A 220 V motor coil of 0.05 mm enamelled wire needs a cover over its outermost turns. The finished winding is Ø42. It sits between two plastic flanges of Ø45.6, each 1 mm thick at its rim, that leave 6.96 mm between them at the winding's surface.

Both ends of the winding come out radially as skeins 0.5 mm thick, 3.5 mm from the former's lower face and 155° to either side of its notch for the leads, and are soldered to the leads right on top of your part. The splice of the inner end therefore lies over outer turns at a different voltage, up to the coil's full voltage.

Two leads, Ø1.55, then lie round the outside under 0.2 mm of tape, in a steel can of Ø48 bore. The coil runs warm. Each motor has two; we need 600,000 a year.

The cover has to keep the soldered ends off the fine wire without using up the space for the leads. Polyester tape, wound on straight after the coil, suits both: it needs no tool of its own and holds the last turns down. It melts at about 255 °C, far below a soldering iron's heat, so the joints must be soldered while held clear of it, and laid down on it once they have cooled.

The built-up thickness is 0.3 mm, which brings the surface to Ø42.6. With a lead and the outer tape on top, the radius is 21.3 + 1.55 + 0.2 = 23.05 mm, so nearly 1 mm remains to the can's wall.

The tape is 6.9 mm wide. It fills the space between the flanges but for 0.06 mm, so hardly any wire is left bare at the edges, and it still goes down without folding up a flange. The two skeins come up through it where they leave the winding.

CAD program (CadQuery, mm):

```python
"""Coil wrap."""

import cadquery as cq

RUN_PLAY = 0.1
BOBBIN_H = 9.0
BOBBIN_WALL = 1.0
COIL_R = 21.0
WRAP_T = 0.3
TAIL_D, SPLICE_ANGLE, SPLICE_Z = 0.5, 155, 3.5
WRAP_R = COIL_R + WRAP_T


def make_tail(angle):
    """One of the coil's skeined ends, which come up through the wrap."""
    tail = cq.Workplane("YZ", origin=(0, 0, SPLICE_Z)).circle(TAIL_D / 2).extrude(WRAP_R + WRAP_T)
    return tail.rotate((0, 0, 0), (0, 0, 1), angle)


wrap = (
    cq.Workplane("XY", origin=(0, 0, BOBBIN_WALL + RUN_PLAY / 2))
    .circle(WRAP_R)
    .circle(COIL_R)
    .extrude(BOBBIN_H - 2 * BOBBIN_WALL - RUN_PLAY)
)
for angle in (SPLICE_ANGLE, -SPLICE_ANGLE):
    wrap = wrap.cut(make_tail(angle))

result = wrap
```
